A linear actuator slides the pattern sleeve of a water cannon to and fro, and this bracket ties the two together; 800 are needed a year. Taking the sleeve's top flat as height zero and the actuator's pin as zero along the stroke, the flat has M5 threads on its centreline at -19 and +6 mm, and the pin is an M6 screw lying across the stroke 23 mm up, through an actuator eye 10 mm thick and 16 mm high. Behind the eye, from -13 to -37 mm, the actuator's gearbox hangs over the flat, 9 mm above it. The force is 300 N in ordinary use and 450 N at worst, in either direction, in spray and road salt.

The pin stands 23 mm above the flat, so 450 N tips the bracket with 10.4 N m. I give it a foot 40 mm long, from -26 to +14 mm. Even if the screw farther from the tipping edge held alone, it would see about 10,350 / 32 = 320 N, which is little for an M5.

Two cheeks, 6.8 mm thick and 20 mm long, hold the eye in a 10.4 mm slot, with 0.2 mm play each side. Bending at their root is about 9 MPa, and the pin bears on them with 450 / (2 x 6.8 x 6) = 5.5 MPa. They end 8 mm above the pin.

The front screw lies between the cheeks. A 9.5 mm button head passes down the slot and sits below the eye, so that screw must go in before the actuator. So must the rear one: its head, 2.75 mm high on the 5 mm foot, lies under the gearbox with 1.25 mm to spare. The cheeks stop 3 mm short of the gearbox.

At these stresses 6061 is ample. The shape is all flats and straight holes, so it is milled from bar without tooling, then anodised.

The part in build123d (millimetres):

```python
"""Fork. Its origin is on the sleeve's flat, in the middle of the foot's rear edge; y runs forward along the stroke, with the pin at y = 26, and z up.
The constants give stations and heights on the whole cannon, where the pin is at 240 and the flat at 38."""

from build123d import *

CLEAR = {3: 3.4, 4: 4.5, 5: 5.5, 6: 6.6, 8: 9}
PIN_Z = 61
PIN_HOLE = 6.2
TOP_FLAT = 38
FORK_Y0, FORK_Y1, FORK_W, FORK_T, FORK_SLOT = 214, 254, 24, 5, 10.4
FORK_PIN_Y, FORK_CHEEK, FORK_TOP, FORK_SCREWS = 240, 20, 69, (221, 246)
UP = (Align.CENTER, Align.CENTER, Align.MIN)


def facing(origin, way):
    """A place on a face, with z pointing out of it."""
    return Plane(origin, z_dir=way).location


FORK_L, FORK_H = FORK_Y1 - FORK_Y0, FORK_TOP - TOP_FLAT

with BuildPart() as fork:
    Box(FORK_W, FORK_L, FORK_T, align=(Align.CENTER, Align.MIN, Align.MIN))
    with Locations((0, FORK_PIN_Y - FORK_Y0, 0)):
        Box(FORK_W, FORK_CHEEK, FORK_H, align=UP)
    with Locations((0, FORK_PIN_Y - FORK_Y0, FORK_T)):
        Box(FORK_SLOT, FORK_L, FORK_H, align=UP, mode=Mode.SUBTRACT)
    with Locations(*[(0, y - FORK_Y0) for y in FORK_SCREWS]):
        Hole(CLEAR[5] / 2)
    with Locations(facing((0, FORK_PIN_Y - FORK_Y0, PIN_Z - TOP_FLAT), (1, 0, 0))):
        Hole(PIN_HOLE / 2)

result = fork.part
```
